This part closes one end of a 32 mm air cylinder, guides its rod and takes the air connection. Distances are from the seam with the barrel.

- Barrel: 32 mm bore, 45 mm square outside, O-ring 29 x 1.5. Its left and right sides each have a 9 mm middle rib between two 5.2 mm switch slots, whose outer lips lie 0.3 mm back; switches slide in from the end. The profile is hollow above and below the bore. A piston buffer lands 8 mm inside the seam with up to 3.5 kN.
- Mounting face at 26 mm, with a 30 d11 nose ending at 43 mm; a stop strikes it with 2.6 kN.
- Four screws on a 32.5 mm square: M6, heads 9 x 21.5 mm, 4.2 kN each.
- 12 mm rod in a 16 x 12 mm bush; seal 12 x 20 x 7.
- An 18 mm cushion spigot reaches 20.5 mm outward; its seal is 18 x 24 x 5.2.
- On top: G1/8 port at 13 mm, and a needle valve with 9.2 mm head, 8.04 mm press shank and a 2 mm seat.
- Proof pressure 1.5 MPa; 20,000 a year, the same part for both ends.

At 20,000 a year a pressure die pays, so the cap is cast in A380 and only its working faces are machined. The cushion chamber tapers 1.5° a side from 20.4 mm and keeps its cast skin; at its far end it still clears the 18 mm spigot by 0.6 mm a side.

The port side would be a solid lump. Two 9 x 4.2 mm pockets, 21 and 6 mm deep, core it from the seam, outside the O-ring, so they carry no pressure.

Screw heads sit in 22 mm counterbores over a 4 mm floor. Each bears on about 26 mm², so 4.2 kN makes 160 MPa.

Cushion air passes through a 1.3 mm drilling to the needle's well. It runs midway between the O-ring and cushion-seal grooves, with 0.75 mm of metal on each side, so it needs a drill jig.

The part in CadQuery (millimetres):

```python
"""End cap; z runs outward from the seam along the rod's axis, y is up."""

import math
import cadquery as cq

BORE = 32
SQUARE = 45
SCREW_SQUARE = 32.5
HALF = SQUARE / 2
SCREW_AT = SCREW_SQUARE / 2
LOBE_R = HALF - SCREW_AT
EDGE = 0.5
BREAK = 0.3
SEAT_BREAK = 0.2  # on edges that border a clamped face
PORT_THREAD = 9.728
PORT_CORE = 8.8
CAP_L = 26
DRAFT, CORE_DRAFT, LONG_DRAFT = 1, 2, 1.5  # outside, on short cores and on long ones
CAP_STOCK = 0.3  # on the faces that are machined
CAP_ROUND = 0.6
NOSE_D, NOSE_L = 30, 17
PILOT_D = NOSE_D - 0.17  # ISO 15552 B, 30 d11 bare or painted
PILOT_L, TIP_D = 9, 28
NOSE_END = CAP_L + NOSE_L
WEB_AT, WEB_R = 17.2, 0.8
BELLY_R, BELLY_AT = 17, 12  # the underside follows the chamber between the lower bosses
RAMP_FLAT, RAMP_END, RAMP_TIP = 5.5, 10.5, 6
RAMP_SETBACK = 0.7  # behind the slot's lips, so that a switch slides in between the ramps
RIM_L = 1.5  # closes the barrel's lower void
PAD_W, PAD_L, PAD_R, PAD_DRAFT = 29, 20, 3, 10
POCKET_W, POCKET_H, POCKET_R = 9, 4.2, 1.5  # two pockets core the port side out from the seam
POCKET_X, POCKET_Y = 5.75, 18.7  # they open into the barrel's upper void, outside the seals, and carry no pressure
NEEDLE_POCKET_L, PORT_POCKET_L = 21, 6  # one runs on past the needle, the other stops short of the port
SPIGOT_D, SPIGOT_L, SPIGOT_LEAD = BORE - 0.1, 8, 0.4
GLAND_D, GLAND_W, GLAND_AT = 29.6, 2, -5.5  # for O-ring 29 x 1.5
CHAMBER_D, CHAMBER_END = 20.4, 22  # left as cast, with its tight skin
CUSHION_MOUTH_D, CUSHION_GROOVE_D, CUSHION_GROOVE_W, CUSHION_GROOVE_AT = 21.5, 24, 5.2, -6.5  # for cushion seal 18 x 24
CHAMBER_AT = CUSHION_GROOVE_AT + CUSHION_GROOVE_W
BUSH_D, BUSH_L = 16, 12  # for an ISO 2795 bush
BUSH_END = CHAMBER_END + BUSH_L
ROD_HOLE = 13
SEAL_D = 20
SEAL_L, SEAL_SINK = 7, 1  # the wiper lies out of the squashed bumper's reach
SEAL_AT = NOSE_END - SEAL_SINK - SEAL_L
SNAP_D, SNAP_W, SNAP_AT = 21.8, 2, 3
COUNTERBORE_D = 9.3
CAP_HOLE, COUNTERBORE_L = 6.4, 22  # ISO 273 fine
PORT_X, PORT_Z = 5, CAP_L - 13  # ISO 15552 PL; for parallel G1/8 fittings whose seal is 14 across at most
PORT_MOUTH_D, PORT_MOUTH_L, PORT_LEAD = 9.8, 1.1, 0.2
PORT_THREAD_L, PORT_CORE_L = 9.5, 15  # the tap drill opens into the chamber
NEEDLE_X, NEEDLE_Z = -6, 8
RETAINER_D = COUNTERBORE_D
RETAINER_SINK = 0.1  # it never stands above the port's sealing face
RETAINER_HEAD_L = 6
RETAINER_SHANK_D = 8
RETAINER_SEAT_L = RETAINER_SINK + RETAINER_HEAD_L
WELL_REAMED_L, WELL_L, WELL_POINT = 10.9, 11.4, 140  # the hole under the retainer's head
SEAT_D, SEAT_L = 2, 17.5
REAM_STOCK = 0.2
BYPASS_D, BYPASS_L, BYPASS_ANGLE = 1.3, 12.6, 32  # it meets the well below the retainer
BYPASS_R = (CUSHION_GROOVE_D + GLAND_D) / 4
DRILL_POINT = 118
RIB_W = 9
SLOT_W = 5.2
SLOT_EDGE = RIB_W / 2 + SLOT_W
LIP_DROP = 0.3


def tan(degrees):
    return math.tan(math.radians(degrees))


def point_length(d, angle=DRILL_POINT):
    """Length of the cone that a twist drill leaves."""
    return d / 2 / tan(angle / 2)


RING_LEAD_L = BREAK / tan(30)
WELL_D = RETAINER_SHANK_D - REAM_STOCK
SEAT_DEPTH = WELL_L + point_length(WELL_D - SEAT_D, WELL_POINT)
PARTING = cq.Plane.XY((0, 0, -CAP_STOCK))
# Section planes of the drilled holes, whose y points out of the hole
PORT = cq.Plane.XY((PORT_X, HALF, PORT_Z))
NEEDLE = cq.Plane.XY((NEEDLE_X, HALF, NEEDLE_Z))
BYPASS_TURN = math.radians(BYPASS_ANGLE)
BYPASS = cq.Plane(
    origin=(-BYPASS_R * math.sin(BYPASS_TURN), BYPASS_R * math.cos(BYPASS_TURN), -SPIGOT_L), xDir=(1, 0, 0), normal=(0, 1, 0))


def section(points, plane=cq.Plane.XZ()):
    """Half section through (diameter, height) points, to be revolved about the plane's y axis."""
    return cq.Workplane(plane).polyline([(d / 2, z) for d, z in points]).close()


def groove(root, start, width, out):
    """Section of a plain groove between two diameters."""
    return section([(root, start), (out, start), (out, start + width), (root, start + width)])


def drilled(steps, plane):
    """Section of a stepped hole through (diameter, depth) points, ending in the drill's point."""
    d, depth = steps[-1]
    return section([(0, 0), *((a, -b) for a, b in steps), (0, -depth - point_length(d))], plane)


def rounded(width, height, radius):
    """Rectangle with rounded corners."""
    return cq.Sketch().rect(width, height).vertices().fillet(radius).reset()


def cap_block():
    """The cap's block as cast, with its stock: four bosses, side webs, round underside, run-out ramps and the port pad."""
    outline = (
        cq.Sketch()
        .push([(0, (SCREW_AT - BELLY_AT) / 2)])
        .rect(2 * WEB_AT, BELLY_AT + SCREW_AT)
        .reset()
        .push([(0, HALF / 2)])
        .rect(SCREW_SQUARE, HALF)
        .reset()
        .circle(BELLY_R)
        .reset()
        .rarray(SCREW_SQUARE, SCREW_SQUARE, 2, 2)
        .circle(LOBE_R)
        .reset()
        .clean()
        .vertices()
        .filter(lambda v: WEB_AT == round(abs(v.X), 2) or BELLY_R == round(math.hypot(v.X, v.Y), 2))
        .fillet(WEB_R)
        .reset()
    )
    block = (
        cq.Workplane(PARTING)
        .placeSketch(outline)
        .extrude(CAP_L + CAP_STOCK, taper=DRAFT)
        .faces(">Z")
        .edges()
        .fillet(CAP_ROUND)
    )
    # The barrel's middle ribs, slot lips and lower band run out on the cap
    lip, web = SLOT_EDGE + RAMP_SETBACK, WEB_AT - EDGE
    ramps = [(side, 0, RIB_W - 2 * RAMP_SETBACK, RAMP_TIP, HALF, web, RAMP_FLAT) for side in (0, 180)]
    ramps += [(side, way * (lip + SCREW_AT) / 2, SCREW_AT - lip, RAMP_TIP - 1, HALF - LIP_DROP, web, RAMP_FLAT) for side in (0, 180) for way in (1, -1)]
    ramps += [(270, 0, SCREW_SQUARE - 2, SCREW_SQUARE - 3, HALF - LIP_DROP, BELLY_AT + 1, RIM_L)]
    for side, at, width, tip, top, low, flat in ramps:
        root, lean = low - 2.5, flat * tan(CORE_DRAFT)
        sections = [
            rounded(out - root, w, CAP_ROUND).moved(cq.Location(((root + out) / 2, at, z)))
            for z, out, w in ((-CAP_STOCK, top, width), (flat, top - lean, width - 2 * lean), (RAMP_END, low, tip))
        ]
        ramp = cq.Workplane("XY").placeSketch(*sections).loft(ruled=True)
        block = block.union(ramp.rotate((0, 0, 0), (0, 0, 1), side))
    pad = (
        cq.Workplane("XZ", origin=(0, HALF + CAP_STOCK, 0))
        .placeSketch(rounded(PAD_W, 2 * PAD_L, PAD_R))
        .extrude(1, taper=-PAD_DRAFT)
    )
    return block.union(pad)


def seam_pocket(x, depth):
    """What a blade of the die takes out of the port side."""
    return (
        cq.Workplane(PARTING)
        .placeSketch(rounded(POCKET_W, POCKET_H, POCKET_R).moved(cq.Location((x, POCKET_Y, 0))))
        .extrude(depth + CAP_STOCK, taper=LONG_DRAFT)
        .faces(">Z")
        .edges()
        .fillet(CAP_ROUND)
    )


def chamber_d(z):
    return CHAMBER_D - 2 * (z - CHAMBER_AT) * tan(LONG_DRAFT)


POCKETS = [(-POCKET_X, NEEDLE_POCKET_L), (POCKET_X, PORT_POCKET_L)]
NOSE = [(PILOT_D, CAP_L), (PILOT_D, CAP_L + PILOT_L - EDGE), (TIP_D, CAP_L + PILOT_L), (TIP_D, NOSE_END - EDGE), (TIP_D - 2 * EDGE, NOSE_END)]
SPIGOT = [(SPIGOT_D - 2 * SPIGOT_LEAD, -SPIGOT_L), (SPIGOT_D, 2 * SPIGOT_LEAD - SPIGOT_L), (SPIGOT_D, 0)]
CUSHION_MOUTH = [(CUSHION_MOUTH_D + 2 * BREAK, -SPIGOT_L), (CUSHION_MOUTH_D, BREAK - SPIGOT_L), (CUSHION_MOUTH_D, CHAMBER_AT)]
CHAMBER = [(CHAMBER_D, CHAMBER_AT), (chamber_d(CHAMBER_END - EDGE), CHAMBER_END - EDGE)]
BUSH_SEAT = [(BUSH_D + 2 * BREAK, CHAMBER_END), (BUSH_D, CHAMBER_END + RING_LEAD_L), (BUSH_D, BUSH_END)]
SEAL_SEAT = [(SEAL_D + 2 * BREAK, NOSE_END), (SEAL_D, NOSE_END - SEAL_SINK), (SEAL_D, SEAL_AT), (ROD_HOLE, SEAL_AT), (ROD_HOLE, BUSH_END)]
PORT_HOLE = [
    (PORT_MOUTH_D + 2 * PORT_LEAD, 0), (PORT_MOUTH_D, PORT_LEAD / tan(30)), (PORT_MOUTH_D, PORT_MOUTH_L), (PORT_THREAD, PORT_MOUTH_L),
    (PORT_THREAD, PORT_THREAD_L), (PORT_CORE, PORT_THREAD_L), (PORT_CORE, PORT_CORE_L)]
NEEDLE_HOLE = [
    (RETAINER_D + 2 * BREAK, 0), (RETAINER_D, RING_LEAD_L), (RETAINER_D, RETAINER_SEAT_L), (RETAINER_SHANK_D + 2 * SEAT_BREAK, RETAINER_SEAT_L),
    (RETAINER_SHANK_D, RETAINER_SEAT_L + point_length(2 * SEAT_BREAK)), (RETAINER_SHANK_D, WELL_REAMED_L), (WELL_D, WELL_REAMED_L),
    (WELL_D, WELL_L), (SEAT_D, SEAT_DEPTH), (SEAT_D, SEAT_L)]

# The seam and the port face are machined flat
machined = cq.Workplane("XY", origin=(0, HALF - SQUARE, 0)).box(2 * SQUARE, 2 * SQUARE, SQUARE, centered=(True, True, False))
cap = cap_block().intersect(machined)
for x, depth in POCKETS:
    cap = cap.cut(seam_pocket(x, depth))
cap = (
    cap.union(section([(0, -SPIGOT_L), *SPIGOT, (0, 0)]).revolve())
    .union(section([(0, CAP_L), *NOSE, (0, NOSE_END)]).revolve())
    .cut(section([(0, -SPIGOT_L), *CUSHION_MOUTH, *CHAMBER, *BUSH_SEAT, *SEAL_SEAT[::-1], (0, NOSE_END)]).revolve())
    .cut(groove(GLAND_D, GLAND_AT, GLAND_W, BORE).revolve())
    .cut(groove(CUSHION_GROOVE_D, CUSHION_GROOVE_AT, CUSHION_GROOVE_W, 0).revolve())
    .cut(groove(SNAP_D, SEAL_AT + SNAP_AT, SNAP_W, 0).revolve())
    .copyWorkplane(cq.Workplane("XY", origin=(0, 0, CAP_L)))
    .rarray(SCREW_SQUARE, SCREW_SQUARE, 2, 2)
    .cboreHole(CAP_HOLE, COUNTERBORE_D, COUNTERBORE_L, CAP_L)
)
# Air goes from the port to the chamber, and from the barrel past the needle's seat
for steps, plane in ((PORT_HOLE, PORT), (NEEDLE_HOLE, NEEDLE), ([(BYPASS_D, 0), (BYPASS_D, BYPASS_L)], BYPASS)):
    cap = cap.cut(drilled(steps, plane).revolve())

result = cap
```
